- Clockwise propeller (seen from above) of a toy quadcopter. It must lift 0.45 N at 9,450 rpm for 4.2 mN m.
- Datum: top of the collar that it sits on, on the rotor's axis, z up.
- Shaft: 1.97 mm, ending at z 10.6, with a 1.25 mm cross hole at z 8.85 for a 1.2 x 5 mm tapping screw with a 2.3 mm head.
- Guard ring: inner radius 51.8 mm at z 12.
- Motor tower: top at z 7.45, reaching 15 mm from the axis.
- The owner must be able to tell it from the anticlockwise one, and to replace it with a screwdriver. The two arms of the craft that carry clockwise propellers are marked with a 1.6 mm pip underneath.
- It will strike furniture and sometimes fingers.
- 200,000 a year. The presses don't dependably fill walls much under 0.7 mm.

A blade that hits things should bend and not splinter, so it is PP, moulded in one piece with its hub. Two blades span 93 mm, which leaves about 5 mm to the guard ring. Each is widest near the root, 16.7 mm at about 22 degrees, and narrows to 10.6 mm at about 15 degrees near the tip. Its lowest edge stays about 1.5 mm higher than the motor tower's top. The edges are rounded and 0.75 mm thick: they fill in the mould and are blunt to the touch.

The hub is 5.6 mm across. Its bore bottoms on the shaft's end, which sets the height of the cross hole, so the owner need only turn the propeller to line it up. One slide forms that hole and the seat for the screw's head.

A 1.6 mm pip under each blade, 8 mm from the axis, marks the clockwise hand.

CAD program (FreeCAD, mm):

```python
"""Propeller B. Turns clockwise, and has a pip under each blade, as the craft's arms that carry it have."""

import math
import FreeCAD as App
import Part
from FreeCAD import Vector

WALL = 0.75
DRAFT = 0.7
CLEAR = 0.2
ARM_FLOOR = -6.2
PIP_D = 1.6
PIP_H = 0.4
PIP_R = 8
POD_TOP = 6.5
PROP_SCREW = (1.2, 5, 2.3, 1)
PILOT = 0.8
CARRIER_Z = ARM_FLOOR + WALL
CARRIER_TOP = POD_TOP - WALL - CLEAR
BUSH_PROUD = 0.2
END_PLAY = 0.2  # at each end, between the gear's hub and the loose collar under the screwed propeller
GEAR_TOP = CARRIER_Z - BUSH_PROUD - END_PLAY
GEAR_HUB_L = 4.5
SHAFT_L = 31.5
SHAFT_Z = GEAR_TOP - GEAR_HUB_L
COLLAR_L = 4.6
COLLAR_Z = CARRIER_TOP + BUSH_PROUD + END_PLAY
PROP_Z, HUB_D, HUB_H, HUB_BORE, DIMPLE_D, DIMPLE_DEPTH, CROSS_Z, CROSS_SEAT = COLLAR_Z + COLLAR_L, 5.6, 16.3, 2.1, 3, 4, 19.4, 2.3
BLADE = [(0, 2.1, 14.9, -2.1, 14.9, 1.6, 0), (13.5, 4, 15.4, -10.8, 9.4, 1.2, 0.8), (45.5, 3.7, 15.9, -5.8, 13.3, 0.9, 0.5), (46.5, 2.7, 15.8, -4.8, 13.8, 0.9, 0.35)]
BLADE_EDGE = 0.75  # blunt enough to fill in the mould
SLOPE = math.tan(math.radians(DRAFT))


def boss(d, tip, root, x=0, y=0):
    """A drafted pin, boss or cored hole: d across at the height tip, wider toward root."""
    height = abs(root - tip)
    return Part.makeCone(d / 2, d / 2 + SLOPE * height, height, Vector(x, y, tip), Vector(0, 0, root - tip))


def pin(d, start, end):
    """A plain cylinder from one point to another."""
    way = Vector(*end) - Vector(*start)
    return Part.makeCylinder(d / 2, way.Length, Vector(*start), way)


def spline(points):
    """A smooth edge through the points."""
    curve = Part.BSplineCurve()
    curve.interpolate(points)
    return curve.toShape()


def half_turn(shape):
    """A copy on the other side of the hub."""
    return shape.rotated(Vector(0, 0, 0), Vector(0, 0, 1), 180)


def blade_line(row):
    """Leading edge, middle and trailing edge of a section's camber line."""
    r, y0, z0, y1, z1, thick, camber = row
    return [Vector(r, y0, z0), Vector(r, (y0 + y1) / 2, (z0 + z1) / 2 + camber), Vector(r, y1, z1)]


def blade_section(row):
    """A cambered section with rounded edges."""
    camber = spline(blade_line(row))
    params = [camber.FirstParameter, camber.getParameterByLength(camber.Length / 2), camber.LastParameter]
    points = [camber.valueAt(p) for p in params]
    ways = [camber.tangentAt(p) for p in params]
    rise = [way.cross(Vector(1, 0, 0)) * (thick / 2) for way, thick in zip(ways, (BLADE_EDGE, row[5], BLADE_EDGE))]
    top = [p + h for p, h in zip(points, rise)]
    bottom = [p - h for p, h in zip(points, rise)]
    nose = points[0] - ways[0] * (BLADE_EDGE / 2)
    tail = points[2] + ways[2] * (BLADE_EDGE / 2)
    return Part.Wire([
        spline(top),
        Part.Arc(top[2], tail, bottom[2]).toShape(),
        spline(bottom[::-1]),
        Part.Arc(bottom[0], nose, top[0]).toShape(),
    ])


def cross_hole(reach):
    """The propeller screw's pilot and the seat of its head."""
    z = CROSS_Z - PROP_Z
    pilot = pin(PROP_SCREW[0] * PILOT, (0, -HUB_D / 2 - 0.1, z), (0, CROSS_SEAT, z))
    seat = pin(PROP_SCREW[2] + 0.2, (0, CROSS_SEAT, z), (0, reach, z))
    return pilot.fuse(seat)


def make_propeller_a():
    """Turns anticlockwise. It bottoms on the shaft's end, which lines its cross hole up."""
    r, waist, depth = HUB_D / 2, BLADE[0][2], SHAFT_Z + SHAFT_L - PROP_Z
    blade = Part.makeLoft([blade_section(row) for row in BLADE], True, True)

    lower = Part.makeCone(r - 0.2, r, waist)
    upper = Part.makeCone(r, r - 0.05, HUB_H - waist, Vector(0, 0, waist))
    rim = [e for e in upper.Edges if isinstance(e.Curve, Part.Circle) and abs(e.CenterOfMass.z - HUB_H) < 0.01]
    upper = upper.makeFillet(0.6, rim)
    part = lower.multiFuse([upper, blade, half_turn(blade)]).removeSplitter()

    mouth = Part.makeCone(HUB_BORE / 2 + 0.35, HUB_BORE / 2 + 0.05, 0.3)
    bore = Part.makeCone(HUB_BORE / 2 + 0.05, HUB_BORE / 2 - 0.03, depth - 0.3, Vector(0, 0, 0.3))
    part = part.cut(mouth.fuse(bore))
    part = part.cut(boss(DIMPLE_D, HUB_H - DIMPLE_DEPTH, HUB_H + 1))
    return part.cut(cross_hole(HUB_D)).removeSplitter()


left = make_propeller_a()
root, wide = (blade_line(row)[1] for row in BLADE[:2])
middle = root + (wide - root) * (PIP_R / wide.x)
pip = boss(PIP_D, middle.z - BLADE[0][5] / 2 - PIP_H, middle.z, -PIP_R, middle.y)
part = left.mirror(Vector(0, 0, 0), Vector(1, 0, 0))

result = part.multiFuse([pip, half_turn(pip)]).removeSplitter()
Part.show(result)
```
